This block fixes a water-jet lance to a robot's head and brings it water at 1,000 bar through a cross pin.

Datum: the head's flat top, below the pin's axis; + is forward.

- Pin: 14 mm, across the block, axis 15.5 mm up. Shoulder and nut clamp it over 38 mm. Water leaves at its middle; seals stand 5.5 mm to each side.
- Lance: axis forward, 15.5 mm up, M14 x 1.5. A copper washer, 12 mm across, seals its end 13 mm forward of the pin's axis; its locknut seats at +30.
- Head: M4 threads at ±12 along and ±13 across, for 40 mm screws that may enter 7 mm. A leaning wall starts at −23.5; the 6.5 mm fillet at its foot starts at −19.
- Loads: 5 kg tool; 200 N back along the lance.
- Sewage; 40 a year.

Pin and lance meet at right angles, so one solid block with two crossing bores does the job without a pressure joint of its own. It is milled from stainless 420, then hardened and tempered to 750 MPa yield, and the pin's bore is ground for the seals.

The pressurised bore has 8.5 mm of steel below it. As a thick tube of 14 over 31 mm, its hoop stress is about 1.5 × 100 = 150 MPa. Where the 4 mm drilling breaks into it, the tension peaks at about 3 × 150 + 100 = 550 MPa. With the water's 100 MPa pressing on the surface, that counts as 650 MPa, against a yield of 750.

The lance's port is 17 mm deep, with a flat floor for the washer. A 4 mm drilling runs on to the pin from the same side, so no plug is needed. A sharp mouth in the pin's bore could cut the seal that slides across it as the pin goes in, so that edge is rounded to 0.5 mm, and polished after the bore is ground. The rounding ends 2.5 mm from the pin's middle, short of the seals at 5.5 mm.

Four M4 screws straddle the pin, with 2.75 mm of steel between their holes and its bore. Their heads seat at 33 mm, which lets 40 mm screws enter the head by 7 mm. The block is 38 mm high and sinks the heads.

It ends 18 mm behind the pin, clear of the wall. The top front edge slopes off with an 8 mm blend.

The part in build123d (millimetres):

```python
"""Lance holder.

x runs backward here, and z up. The brief's datum, on the head's top below the pin's axis, is at x = -12, z = 45.
"""

from build123d import *

CLEAR = {2: 2.4, 3: 3.4, 4: 4.5, 5: 5.5, 6: 6.6, 8: 9}  # ISO 273 medium
SINK = {2: 4.3, 3: 6.5, 4: 8, 5: 9.5, 6: 11}  # counterbores for ISO 4762
HEAD_TOP = 45
LANCE_Z, HOLDER_X, HOLDER_Y, HOLDER_TOP, HOLDER_SEAT, HOLDER_BLEND = 60.5, (-42, 6), 19, 83, 78, 8
HOLDER_SCREWS, HOLDER_PINS = [(x, y) for x in (-24, 0) for y in (-13, 13)], [(-12, -13), (-12, 13)]
WATER_X = -12
WATER_D = 4
PORT_D = 14
PORT_PITCH = 1.5
PORT_DEPTH = 17
FEED_PIN_D = 14
MOUTH_R = 0.5  # rounds the drilling's mouth in the pin's bore, so that it can't cut the pin's seal
X = (1, 0, 0)
Y = (0, 1, 0)
Z = (0, 0, 1)
NX = (-1, 0, 0)
CUT = Mode.SUBTRACT


def at(point, up=Z, x=None):
    """A place whose z points along up."""
    return Location(Plane(point, x_dir=x or (Y if abs(Vector(up).normalized().X) > 0.9 else X if Vector(up).X == 0 else Vector(up).cross(Vector(Z))), z_dir=up))


def across_y(y):
    """A sketch plane with axes x and z at y; it extrudes toward -y."""
    return Plane.XZ.offset(-y)


def hole_solid(points):
    return Solid.revolve(Face(Wire.make_polygon([(r, 0, -depth) for depth, r in points])), 360, Axis.Z)


def bore(d, depth, lead=0):
    """A flat-bottomed or through hole from z = 0 down, with an optional lead-in."""
    mouth = [(0, d / 2 + lead), (lead, d / 2)] if lead else [(0, d / 2)]
    return hole_solid([(0, 0), *mouth, (depth, d / 2), (depth, 0)])


def drilled(d, depth):
    """A blind hole that ends in the drill's point."""
    return hole_solid([(0, 0), (0, d / 2), (depth, d / 2), (depth + 0.3 * d, 0)])


def counterbored(d, above, below):
    """A clearance hole under a seat at z = 0, with room above for an ISO 4762 head."""
    return hole_solid([(-above, 0), (-above, SINK[d] / 2), (0, SINK[d] / 2), (0, CLEAR[d] / 2), (below, CLEAR[d] / 2), (below, 0)])


def port(depth=PORT_DEPTH):
    """An M14 x 1.5 pressure port with a flat seat for a copper washer, from z = 0 down."""
    core = (PORT_D - PORT_PITCH) / 2
    return hole_solid([(0, 0), (0, PORT_D / 2), (depth - 3, PORT_D / 2), (depth - 3, core), (depth, core), (depth, 0)])


front, rear = HOLDER_X
with BuildPart() as part:
    with BuildSketch(across_y(HOLDER_Y)) as outline:
        Polygon((front, HEAD_TOP), (rear, HEAD_TOP), (rear, HOLDER_TOP), (front + 10, HOLDER_TOP), (front, HOLDER_TOP - 9), align=None)
        fillet(outline.vertices().sort_by_distance((front + 10, HOLDER_TOP))[0], HOLDER_BLEND)
    extrude(amount=2 * HOLDER_Y)
    chamfer(part.faces().sort_by(Axis.Y)[0].edges(), 0.8)
    with Locations(at((front, 0, LANCE_Z), NX)):
        add(port(), mode=CUT)
        add(bore(WATER_D, WATER_X - front), mode=CUT)
    with Locations(at((WATER_X, HOLDER_Y, LANCE_Z), Y)):
        add(bore(FEED_PIN_D, 2 * HOLDER_Y, lead=0.8), mode=CUT)
    fillet(part.edges().sort_by_distance((WATER_X - FEED_PIN_D / 2, 0, LANCE_Z + WATER_D / 2))[0], MOUTH_R)  # polished after the bore is ground
    with Locations(*[(x, y, HOLDER_SEAT) for x, y in HOLDER_SCREWS]):
        add(counterbored(4, HOLDER_TOP - HOLDER_SEAT, HOLDER_SEAT - HEAD_TOP), mode=CUT)
    with Locations(*[(x, y, HOLDER_TOP) for x, y in HOLDER_PINS]):
        add(drilled(4, 4), mode=CUT)

result = part.part
```
